The inner half of a toy robot's left arm is the side with the shoulder pivot and the curled fingers. From the shoulder axis at the arm's inner face (x outward, z up), it turns in a 9.3 mm hole through a 2 mm wall 0.2 mm away, and carries a toothed wheel with a 6.2 mm square socket, 2.8 deep, seated at x = -2.6 with the socket's top corner turned 9° toward +y. The outer half meets it at x = 8.3, on a seam that leans outward by 8.5° below z = -6.3, and has 5.2 mm bosses ending at x = 4.5 on the axis and at x = 10.4, y = 1.5, z = -30; a 2.6 mm screw through the wheel enters the first. A child may pull the fist, 36 mm below the axis, outward with 70 N; 100,000 a year.

The pivot points sideways, so this half draws along x from its mould and carries the stub in one piece with the arm. It is blue ABS, injection moulded with 1.8 mm walls.

The stub is 9 mm across and 2.6 long, followed by a square for the wheel. A 2.9 mm hole lets the wheel's screw pass into the outer half, so an outward pull goes from wheel to screw and does not tear the stub off. Bending is the weak point: 70 × 36 = 2,520 N·mm over 71 mm³ gives 36 MPa if the stub takes it all. That needs a test. ABS cracks first in a sharp corner, so the stub's root has a 0.5 mm radius where it meets the arm's face. Even so, the stress at the root's surface is about twice the 36 MPa, more than the 45 MPa or so at which ABS yields, and the test must show that it doesn't crack there. The radius makes the stub 10 mm across at the face, so the torso's designer is asked for a 0.5 mm chamfer on the outer edge of the 9.3 mm hole to clear it. Two webs, 1.5 mm thick at the shoulder's wall and 1.25 mm at the palm's seam, carry the stub's root down the forearm to the palm.

Sockets of 5.4 mm take the outer half's bosses and line up the seam. The second screw sits in a 5.5 mm well in the palm, out of sight. The fingers are cored out from the seam side so that they do not sink.

CAD program (FreeCAD, mm):

```python
"""Left arm inner."""

import math
import FreeCAD as App
import Part
from FreeCAD import Vector

LIMB_WALL = 1.8
RIB = 1.2
RIB_DRAFT = 0.6
PLAY = 0.2
CLEAR_D = 2.9
BOSS_D = 5.2
WELL_D = 5.5
WELL_FLOOR = 1.8
POST_D = WELL_D + 2 * RIB
STUB_D = 9
STUB_L = 2.6
STUB_ROOT_R = 0.5  # needs a 0.5 chamfer on the outer edge of the torso's hole
SQUARE = 6.2
SQUARE_L = 2.8
SHOULDER_R = 11.7
SHOULDER_W = 19.4
ARM_SEAM = 8.3
ELBOW_Z, ARM_SPLAY = -6.3, 8.5
FOREARM = App.Placement(Vector(ARM_SEAM, 0, ELBOW_Z), App.Rotation(Vector(0, 1, 0), -ARM_SPLAY))
ARM_RINGS, ARM_RING_R, ARM_RING_BEAD = (7.5, 13.6), 9, 3.5
FIST_AT, FIST_R, CUFF = 29.9, 14.2, 2.4
THUMB_AT, THUMB_R = (-8.3, 33.2), 8.7
PALM = (26.8, 12.2, 10.7, 13.2)  # down the arm, half width, half length, height
FINGERS = [(-12, 6.6, 38.4, 32, 10.4), (-6.5, 7.2, 41.3, 30.9, 13.8), (0.7, 8.3, 42.7, 30.1, 15.5), (7.6, 7, 39.8, 30.5, 13.2)]  # y, width, root, tip, reach
KNUCKLES = (0.5, 0.9)  # where joint lines cross a finger, as parts of its curl
PALM_SCREW = Vector(10.4, 1.5, -30)  # the face of its boss; the screw is sunk in the palm
SHOULDER_BOSS = Vector(4.5, 0, 0)  # the wheel's screw passes through the stub into the outer half
SHOULDER_WEBS = (2.6, -2.6)  # they carry the stub's root down the forearm to the palm
LEFT_ARM_POSE = 9

X, Y, Z = Vector(1, 0, 0), Vector(0, 1, 0), Vector(0, 0, 1)


def peg(start, way, d, length, taper):
    """A round post or hole that is d across at its start."""
    tip = d / 2 - length * math.tan(math.radians(taper))
    return Part.makeCone(d / 2, tip, length, start, way)


def stretched(shape, y):
    matrix = App.Matrix()
    matrix.scale(1, y, 1)
    return shape.transformGeometry(matrix)


def bezier(*poles):
    curve = Part.BezierCurve()
    curve.setPoles(list(poles))
    return curve.toShape()


def rounded(before, corner, after, r):
    """The start, middle and end of the arc that rounds a corner."""
    u, v = (before - corner).normalize(), (after - corner).normalize()
    half = u.getAngle(v) / 2
    middle = (u + v).normalize() * (r / math.sin(half) - r)
    reach = r / math.tan(half)
    return corner + u * reach, corner + middle, corner + v * reach


def square(x, turn=0):
    """What a click wheel sits on, pointing to -x from the face at x."""
    block = Part.makeBox(SQUARE_L, SQUARE, SQUARE, Vector(x - SQUARE_L, -SQUARE / 2, -SQUARE / 2))
    block = block.makeFillet(0.6, [e for e in block.Edges if e.BoundBox.XLength > 1])
    return block.rotated(Vector(0, 0, 0), X, 45 + turn)


def shoulder_stub():
    # a foot buried in the shoulder's wall carries the root's radius
    foot, end = Vector(0, STUB_D / 2 + 1, 0), Vector(-STUB_L, STUB_D / 2 - 0.05, 0)
    root = rounded(foot, Vector(0, STUB_D / 2, 0), end, STUB_ROOT_R)
    outline = Part.makePolygon([root[2], end, Vector(-STUB_L, 0, 0), Vector(1, 0, 0), Vector(0.6, STUB_D / 2 + 1, 0), foot, root[0]])
    journal = Part.Face(Part.Wire(outline.Edges + [Part.Arc(*root).toShape()]))
    stub = journal.revolve(Vector(0, 0, 0), X, 360)
    return stub.fuse(square(-STUB_L, -LEFT_ARM_POSE))


def seam_x(z):
    return ARM_SEAM + max(ELBOW_Z - z, 0) * math.tan(math.radians(ARM_SPLAY))


def arm_side():
    """All that lies on the inner side of the arm's seam."""
    seam = [(seam_x(z), z) for z in (40, ELBOW_Z, -80)]
    points = [Vector(x, -50, z) for x, z in [(-70, 40), *seam, (-70, -80), (-70, 40)]]
    return Part.Face(Part.makePolygon(points)).extrude(Vector(0, 100, 0))


def dome(r, h, full=0.56):
    """A round cap on the forearm's seam, with a short foot past it."""
    rim, top = Vector(0.3, 0, r), Vector(-h, 0, 0)
    curve = bezier(rim, Vector(-h * full, 0, r - 0.15), Vector(-h, 0, r * full), top)
    foot = Part.makePolygon([top, Vector(0.3, 0, 0), rim])
    return Part.Face(Part.Wire([curve] + foot.Edges)).revolve(Vector(0, 0, 0), X, 360)


def finger(y, width, root, tip, reach):
    """A curled finger: an arc from its root at the mitt's rim to a round tip, leaning toward the middle of the fist."""
    r, a, b = width / 2 + 0.5, reach - width / 2 - 0.5, root - tip
    big = (a * a + b * b - r * r) / (2 * (b - r))
    centre, hub = Vector(-a, 0, -tip), Vector(0, 0, big - root)
    bend, last = math.atan2(a, big - b), math.radians(180 - 14)

    def way(angle):
        return Vector(-math.sin(angle), 0, -math.cos(angle))

    start, knuckle, nail = Vector(0, 0, -root), hub + way(bend) * big, centre + way(last) * r
    curl = Part.Arc(start, hub + way(bend / 2) * big, knuckle).toShape()
    end = Part.Arc(knuckle, centre + way((bend + last) / 2) * r, nail).toShape()
    back = Part.makePolygon([nail, Vector(0, 0, nail.z - nail.x * math.tan(math.radians(14))), start])
    profile = Part.Face(Part.Wire([curl, end] + back.Edges))
    shape = profile.translated(Vector(0, -width / 2, 0)).extrude(Vector(0, width, 0))
    rims = [e for e in shape.Edges if e.BoundBox.YLength < 0.01 and e.CenterOfMass.x < -0.5]
    shape = shape.makeFillet(width / 2 - 0.25, rims)
    for t in KNUCKLES:
        outward = way(bend * t)
        groove = Part.makeTorus(width / 2 + 0.22, 0.42, Vector(0, 0, 0), Z, 0, 360, 180)
        groove.Placement = App.Placement(hub + outward * (big - width / 2), App.Rotation(Y, outward, Y.cross(outward)))
        shape = shape.cut(groove)
    return shape.transformed(App.Placement(Vector(-0.3, y, 0), App.Rotation(Z, y * 0.6 + 1.5)).toMatrix())


def finger_room(y, width, root, tip, reach, inset):
    """The oval pocket that cores a finger out; it lies square to the shoulder's face."""
    long = root - tip - inset - 0.8
    pocket = stretched(dome(long, reach - inset - 0.4), (width / 2 - inset + 0.3) / long)
    return pocket.transformed(App.Placement(Vector(1.3, y * 0.95, -tip - 0.9), App.Rotation(Y, ARM_SPLAY)).toMatrix())


def forearm_core(inset):
    r, top, bottom = ARM_RING_R - 2 - inset, -2, -21
    if inset:
        return Part.makeCylinder(r, top - bottom, Vector(0, 0, bottom))
    upper, lower = ARM_RINGS
    x = ARM_RING_R - ARM_RING_BEAD
    rise = math.sqrt(ARM_RING_BEAD**2 - (r - x) ** 2)
    half = (lower - upper) / 2
    first, last = Vector(r, 0, -upper + rise), Vector(r, 0, -lower - rise)
    waist = Vector(x + math.sqrt(ARM_RING_BEAD**2 - half**2), 0, -upper - half)
    beads = [
        Part.Arc(first, Vector(ARM_RING_R, 0, -upper), waist).toShape(),
        Part.Arc(waist, Vector(ARM_RING_R, 0, -lower), last).toShape(),
    ]
    rest = Part.makePolygon([last, Vector(r, 0, bottom), Vector(0, 0, bottom), Vector(0, 0, top), Vector(r, 0, top), first])
    return Part.Face(Part.Wire(beads + rest.Edges)).revolve(Vector(0, 0, 0), Z, 360)


def forearm(inset):
    shape = forearm_core(inset)
    for (y, s), r in (((0, FIST_AT), FIST_R), (THUMB_AT, THUMB_R)):
        cuff = Part.makeCone(r - inset + 0.05, r - inset - 0.4, CUFF + 0.3 - inset * 0.9)
        cuff.Placement = App.Placement(Vector(0.3, y, -s), App.Rotation(Y, -90))
        shape = shape.fuse(cuff)
    s, wide, long, high = PALM
    palm = stretched(dome(long - inset, high - inset, 0.66), (wide - inset) / (long - inset))
    shape = shape.fuse(palm.translated(Vector(0, 0, -s)))
    for row in FINGERS:
        shape = shape.fuse(finger_room(*row, inset) if inset else finger(*row))
    return shape.removeSplitter()


def arm_body(inset=0.0):
    r, w = SHOULDER_R - inset, SHOULDER_W - inset
    rim, end = Vector(ARM_SEAM + 0.6, r, 0), Vector(w, 0, 0)
    curve = bezier(rim, Vector(w - 4.4, r - 0.2, 0), Vector(w, r * 0.68, 0), end)
    middle = Vector(inset, 0, 0)
    corner = rounded(middle, Vector(inset, r - 0.25, 0), rim, 1)
    section = Part.Wire([
        curve,
        *Part.makePolygon([end, middle, corner[0]]).Edges,
        Part.Arc(*corner).toShape(),
        Part.LineSegment(corner[2], rim).toShape(),
    ])
    shoulder = Part.Face(section).revolve(Vector(0, 0, 0), X, 360)
    body = shoulder.fuse(forearm(inset).transformed(FOREARM.toMatrix()))
    return body.common(arm_side()).removeSplitter()


def shoulder_web(y):
    length, half = 20, 1.6 / 2
    draft = length * math.tan(math.radians(RIB_DRAFT))
    low, high = PALM_SCREW.z, SHOULDER_R
    web = Part.makeWedge(-half, 0, low, low + draft, -half + draft, half, length, high, high - draft, half - draft)
    web.Placement = App.Placement(Vector(-5, y, 0), App.Rotation(Z, -90))
    return web


def arm():
    """The inner half of the left arm, hanging from the origin."""
    room = arm_body(LIMB_WALL)
    for face in (SHOULDER_BOSS, PALM_SCREW):
        room = room.cut(peg(Vector(seam_x(face.z) + 1, face.y, face.z), -X, POST_D, 25, -RIB_DRAFT))
    for y in SHOULDER_WEBS:
        room = room.cut(shoulder_web(y))

    part = arm_body().cut(room)
    part = part.fuse(shoulder_stub()).removeSplitter()
    for face in (SHOULDER_BOSS, PALM_SCREW):
        part = part.cut(peg(face, X, BOSS_D + PLAY, 4, -2))
        part = part.cut(peg(face, -X, CLEAR_D, 11, -0.5))
    part = part.cut(peg(PALM_SCREW - Vector(WELL_FLOOR, 0, 0), -X, WELL_D, 16, -RIB_DRAFT))
    return part.removeSplitter()


result = arm()
Part.show(result)
```
